We need 1,000 rear caps a year for an 80 mm robot joint drive; each holds and cools the driver board and carries a yoke's far bearing. Measured backward from the board's motor side, the board is 64 across and 1.6 thick with screw holes 28.8 either side of centre; its 40 x 7 row of transistors, 1 high, is centred 17.3 below the axis under a 1.5 pad (6 W/m K) to be squeezed to 1.1, and its plug socket, 16 wide and 5.2 high, looks out at the top. In front is an 80 mm rim with a 67.04 bore 2 deep, six M3 screws on a 74 circle from 0° (only every other one where the bearing is fitted) and 3 mm dowels there at 195 and 345°; behind, the bearing (25 bore) lies from 12 to 19 with up to 1.5 kN on it and must float 0.5, while other joints seat a link with a 28.04 bore against a face at 9.

The cap is heat sink and bearing journal in one, so it is 6061-T6, turned outside from solid, with the board's pocket, the socket's notch and the holes milled.

Inside are two levels. Under the transistors a ledge stands 2.1 behind the board: 1 of transistor and 1.1 of pad. That pad passes heat at 0.0011/(6 x 0.00028) = 0.65 K/W into 5.3 mm of metal. Elsewhere the pocket goes down to a 2 mm floor, which leaves 0.2 behind the socket. Two lugs in the pocket take the board's M2 screws.

The stub starts at 28 mm, which seats the link, and steps to a 25 mm journal 7.5 long, so the 7 mm bearing has its 0.5 float. A 1.8 high spigot centres the cap, and the dowels let it go on one way only.

The stub itself is lightly stressed. The thin floor round its root is the weak section, and should be load-tested at 1.5 kN, with the cap held by only three screws, at every other hole, as it is where the bearing is fitted.

CAD program (build123d, mm):

```python
"""Medium stub cap. z = 0 is the board's motor side, backward is -z, and the socket looks along +y."""

import functools
import math
from dataclasses import dataclass
from build123d import *

PRESS = 0.02
LEAD = 0.5
SNUG = 0.01
FLOAT = 0.5
PITCH = {2: 0.4, 3: 0.5, 4: 0.7, 5: 0.8, 6: 1.0}
CLEARANCE = {2: 2.4, 2.9: 3.4, 3: 3.4, 4: 4.5, 5: 5.5, 6: 6.6}
HEADS = {"ISO4762": {2: (3.8, 2), 3: (5.5, 3), 4: (7, 4), 5: (8.5, 5), 6: (10, 6)}, "ISO7380": {3: (5.7, 1.65), 4: (7.6, 2.2), 5: (9.5, 2.75), 6: (10.5, 3.3)}, "TAPPING": {2.9: (5.5, 2.4)}}
BEARINGS = {"688": (8, 16, 5), "6801": (12, 21, 5), "6802": (15, 24, 5), "6805": (25, 37, 7)}  # bore, outside, width
DOWEL_D = 3


@dataclass(frozen=True)
class Size:
    """What the drives of one diameter share."""

    name: str
    d: float
    collar: float
    bore: float  # the motor's room
    nose: float  # pilot that locates the drive in its link
    face: float  # mounting face behind the output face
    lip: float  # output bearing behind the output face
    plate: float  # thickness of the link at the mounting face
    roller: tuple  # crossed-roller bearing: bore, outside, width
    clip: float  # thickness of the retaining ring behind it
    ball: str  # rotor bearings
    stator: tuple  # bore, outside, slots
    coils: tuple  # the stator's back iron, its end windings, and their gap to the web: 0 where they are potted and bonded to it
    bell: float  # the rotor bell's seat on its shaft
    mount: tuple  # count, circle, screw
    rear: float  # circle of the six cap screws
    out: tuple  # count, circle, thread
    spigot: float  # pilot on the output flange
    pins: tuple  # carrier's drive pins: circle, diameter
    ring: tuple  # ring gear: pitch circle, outside
    lugs: tuple  # on the ring gear: count, first angle
    board: float
    leads: tuple  # the stator's row of pins: pitch of the phases, y, diameter
    bridge: tuple  # the row of transistors above it on the board: length, width
    idler: str  # bearing on the cap's stub
    idler_gap: float
    bolts: float  # circle of the six screws that draw flange and carrier together; 0: one screw on the axis
    sun_fit: float  # interference of the sun's shank in the rotor shaft

    stack_start = property(lambda s: WEB_TOP + s.coils[2] + s.coils[1])  # from the board's face


MEDIUM = Size("Medium", 80, 88, 68, 70, 7, 4, 4, (50, 66, 8), 1.5, "6801", (34, 60, 24), (2.8, 2, 0.5), 24, (8, 78, "ISO7380 M4x10"), 74, (6, 32, 5), 20, (36, 5), (57.6, 67), (4, 45), 64, (13.5, -23, 2), (40, 7), "6805", 3, 42, 0.025)
CAP, CAP_FLOOR, CAP_SPIGOT, CAP_SKIRT = 9, 2, 1.8, 1.5
CAP_PINS = (195, 345)
WEB_RIM = 3
WEB = 1.5
WEB_TOP = WEB_RIM + WEB  # from the board's face
BOARD_T, BOARD_EDGE = 1.6, 3.2  # its screws stand this far in from the rim
FET_HIGH = 1
PAD_GAP = 1.1
SOCKET = (16, 10, 5.2)
AXES = {"x": Vector(1, 0, 0), "y": Vector(0, 1, 0), "z": Vector(0, 0, 1)}
PLANES = {"x": Plane.YZ, "y": Plane.XZ, "z": Plane.XY}  # sketches are drawn in (y, z), (x, z) and (x, y)
sin, cos, tan = (lambda a, f=f: f(math.radians(a)) for f in (math.sin, math.cos, math.tan))


def way(axis):
    return AXES[axis[1]] * (1 if axis[0] == "+" else -1) if isinstance(axis, str) else Vector(axis)


def facing(axis, origin, up=None):
    """A place whose z lies along axis and whose y lies along up."""
    z = way(axis)
    y = way(up) if up else Vector(0, 0, 1) if abs(z.Z) < 0.9 else Vector(0, 1, 0)
    return Plane(origin, x_dir=y.cross(z), z_dir=z).location


def on(axis, level, points):
    """Places on the face that looks along axis, at that level."""
    return [facing(axis, PLANES[axis[1]].from_local_coords(p) + AXES[axis[1]] * level) for p in points]


def ring_of(count, circle_d, start=0.0):
    return [(circle_d / 2 * cos(start + 360 * k / count), circle_d / 2 * sin(start + 360 * k / count)) for k in range(count)]


def circle(d, u=0.0, v=0.0):
    with BuildSketch() as sketch, Locations((u, v)):
        Circle(d / 2)
    return sketch.sketch


def rect(u0, u1, v0, v1, r=0.0):
    with BuildSketch() as sketch, Locations(((u0 + u1) / 2, (v0 + v1) / 2)):
        RectangleRounded(abs(u1 - u0), abs(v1 - v0), r) if r else Rectangle(abs(u1 - u0), abs(v1 - v0))
    return sketch.sketch


def slot(a, b, width):
    a, b = Vector(a), Vector(b)
    with BuildSketch() as sketch, Locations((a + b) / 2):
        SlotCenterToCenter((b - a).length, width, rotation=math.degrees(math.atan2(b.Y - a.Y, b.X - a.X)))
    return sketch.sketch


def enclosed(spans):
    """The face inside corners that are a point or three points of an arc, with straight lines between them."""
    with BuildSketch() as sketch:
        with BuildLine():
            for here, after in zip(spans, spans[1:] + spans[:1]):
                if len(here) == 3:
                    ThreePointArc(*here)
                if (here[-1] - after[0]).length > 1e-6:
                    Line(here[-1], after[0])
        make_face()
    return sketch.sketch


def pad(axis, start, end, *sketches, mode=Mode.ADD):
    """Extrudes sketches along an axis, from one level to another."""
    faces = [Pos(AXES[axis] * start) * (PLANES[axis] * face) for sketch in sketches for face in sketch.faces()]
    return extrude(faces, amount=abs(end - start), dir=AXES[axis] * math.copysign(1, end - start), mode=mode)


pocket = functools.partial(pad, mode=Mode.SUBTRACT)


def turned(profile, places=(Location(),), mode=Mode.ADD):
    """Revolves corners (diameter, z), or (diameter, z, chamfer), about the z of each place."""
    points, corners = [Vector(c[0] / 2, c[1]) for c in profile], []
    for k, (p, corner) in enumerate(zip(points, profile)):
        near = (points[k - 1], points[(k + 1) % len(points)])
        corners += [[p + (q - p).normalized() * corner[2]] for q in near] if len(corner) > 2 else [[p]]
    solid = revolve(Plane.XZ * enclosed(corners).face(), Axis.Z, mode=Mode.PRIVATE).solid()
    add([solid.moved(place) for place in places], mode=mode)


def holes(places, *steps):
    """Stepped holes along the z of each place; steps are (diameter, from, to), downward."""
    turned([(0, steps[0][1]), *[corner for d, top, end in steps for corner in ((d, top), (d, end))], (0, steps[-1][2])], places, Mode.SUBTRACT)


@dataclass
class Screws:
    """A pattern of screws: the places where their heads bear, and the thickness that they clamp."""

    kind: str
    seats: list
    grip: float

    standard = property(lambda s: s.kind.split()[0])
    d = property(lambda s: float(s.kind.split()[1].lstrip("M").split("x")[0]))
    length = property(lambda s: float(s.kind.split("x")[1]))
    counterbore = property(lambda s: round(HEADS[s.standard][s.d][0] + 0.7, 1))


def tapped(screws, through=0.0, spare=2):
    """The threads that the screws go into: through a thickness, or blind with spare pitches and room for the tap."""
    if screws.standard == "TAPPING":
        return holes(screws.seats, (0.8 * screws.d, -screws.grip, -screws.length - 1))
    end = -screws.length - spare * PITCH[screws.d]
    steps = [(screws.d, -screws.grip, -screws.grip - through)] if through else [(screws.d, -screws.grip, end), (screws.d - PITCH[screws.d], end, end - 2 * PITCH[screws.d])]
    holes(screws.seats, *steps)


def stub_shoulder(size):
    return BEARINGS[size.idler][0] + 3


def cap_pin_holes(size):
    return [circle(DOWEL_D + PRESS, size.rear / 2 * cos(a), size.rear / 2 * sin(a)) for a in CAP_PINS]


def board_screws(size):
    return Screws("ISO4762 M2x5", on("+z", 0, ring_of(2, size.board - 2 * BOARD_EDGE)), BOARD_T)


def bridge_y(size):
    """The middle of the row of transistors."""
    return size.leads[1] + size.leads[2] + size.bridge[1] / 2 + 0.2


size = MEDIUM
stub = True

room, floor, ledge = size.bore - 2 * CAP_SKIRT, CAP_FLOOR - CAP, -BOARD_T - FET_HIGH - PAD_GAP
bore, _, width = BEARINGS[size.idler]
shoulder, end = stub_shoulder(size), -CAP - size.idler_gap - width
step = end + width + FLOAT
tail = [(shoulder, -CAP), (shoulder, step, 0.3), (bore - SNUG, step), (bore - SNUG, end, LEAD), (0, end)] if stub else [(0, -CAP)]
boss = size.board / 2 - BOARD_EDGE
with BuildPart() as part:
    turned([(0, -BOARD_T), (room, -BOARD_T), (room, CAP_SPIGOT), (size.bore - 1, CAP_SPIGOT, 0.3), (size.bore - 1, 0), (size.d, 0, 0.3), (size.d, -CAP, 0.3), *tail])
    for depth, start, inset in ((ledge, -room, 0.2), (floor, bridge_y(size) + size.bridge[1] / 2, 0.5)):
        with BuildSketch(mode=Mode.PRIVATE) as hollow:
            Circle(room / 2 - inset)
            add([*[slot((s * boss, 0), (s * room, 0), 5 + 2 * inset) for s in (1, -1)], rect(-room, room, -2 * room, start)], mode=Mode.SUBTRACT)
            fillet([v for v in hollow.vertices() if math.hypot(v.X, v.Y) > room / 2 - inset - 0.1], 2.1)
        pocket("z", -BOARD_T, depth, hollow.sketch)
    pocket("z", CAP_SPIGOT, floor, rect(-SOCKET[0] / 2 - 0.3, SOCKET[0] / 2 + 0.3, 0, size.d))
    holes(on("-z", -CAP, ring_of(6, size.rear)), (CLEARANCE[3], 0, -CAP))
    pocket("z", -CAP, 0, *cap_pin_holes(size))
    tapped(board_screws(size))

result = part.part
```
